- Cupboard door, hinged at its left edge, opening 100 degrees.
- From the cabinet's left wall (x = 0) and floor (z = 0), the next door starts at x = 377 and a drawer front at z = 611. Keep 3 mm gaps all round.
- All four edges get 2 mm edging.
- Two bought hinges, at z = 83 and 528. Each has a 35 mm cup, 12.6 mm deep, centred 22 mm from the finished edge, and two wood screws 48 mm apart, 6 mm further in.
- A turned knob on one M4 screw, put in from behind.
- Opened about ten times a day with wet hands, in steam.
- 400 a year.

The gaps leave a finished door of 371 × 605, so the board is 367 × 601 before edging. I choose 18 mm veneered MDF: the cup bores are 13 deep and leave 5 mm, so they don't show through the face. It weighs about 3 kg. Hung 445 mm apart, two hinges see a pull of only 30 × 176 / 445 = 12 N each, so a third isn't needed.

The bores come within 2.5 mm of the board's left edge. The edging backs that thin wall, but the router must cut it gently.

The knob's 4.5 mm hole is 36 mm from the free edge, for leverage, and 50 mm from the top, where a standing user reaches it. Bores, 2.5 mm screw pilots and knob hole are all cut from the inner face in one set-up. Varnish seals the board.

CAD program (FreeCAD, mm):

```python
"""Lower left door.

x = 0 is the door's middle, 188.5 mm from the cabinet's left wall; y = 0 is its inner face;
z = 0 is its finished lower edge, 3 mm above the cabinet's floor.
"""

import FreeCAD as App
import Part
from FreeCAD import Vector

WIDTH = 1173
BASE_Z = 150
WORKTOP_Z = 900
T = 18  # oak-veneered board, its MDF moisture resistant; core and face veneers are drawn as one
BAND = 2
OVERHANG = 6
GAP = 3
BASE_H = WORKTOP_Z - BASE_Z - 2 * T
INNER_X = WIDTH / 2 - OVERHANG - T
DOOR_W = (2 * INNER_X - 4 * GAP) / 3
BLACK_H = 100
BLACK_Z = BASE_H - GAP - BLACK_H
LOWER_DOOR_H = BLACK_Z - 2 * GAP
KNOB_IN = 36
KNOB_END = 50
PILOT_D = 2.5
PILOT_DEEP = 15
M4_CLEAR = 4.5
CUP_D, CUP_DEEP, CUP_X, CUP_SCREWS, CUP_SCREW_X = 35, 13, 22, 48, 28
LOWER_HINGES = (80, LOWER_DOOR_H - 80)


def front_core(width, height):
    return Part.makeBox(
        width - 2 * BAND, T, height - 2 * BAND, Vector(BAND - width / 2, -T, BAND)
    )


def drill(x, z, diameter, depth):
    # from the aft face
    return Part.makeCylinder(diameter / 2, depth, Vector(x, 0, z), Vector(0, -1, 0))


def door(height, hinges, knob_z, hand):
    """hand is -1 for a door hinged at its left edge, 1 at its right."""
    screws = [(hand * (DOOR_W / 2 - CUP_SCREW_X), z + s * CUP_SCREWS / 2) for z in hinges for s in (-1, 1)]
    cups = [(hand * (DOOR_W / 2 - CUP_X), z) for z in hinges]
    holes = [drill(hand * (KNOB_IN - DOOR_W / 2), knob_z, M4_CLEAR, T)]
    holes += [drill(x, z, PILOT_D, PILOT_DEEP) for x, z in screws]
    holes += [drill(x, z, CUP_D, CUP_DEEP) for x, z in cups]
    return front_core(DOOR_W, height).cut(holes)


LOWER_DOOR = (LOWER_DOOR_H, LOWER_HINGES, LOWER_DOOR_H - KNOB_END)

result = door(*LOWER_DOOR, -1)
Part.show(result)
```
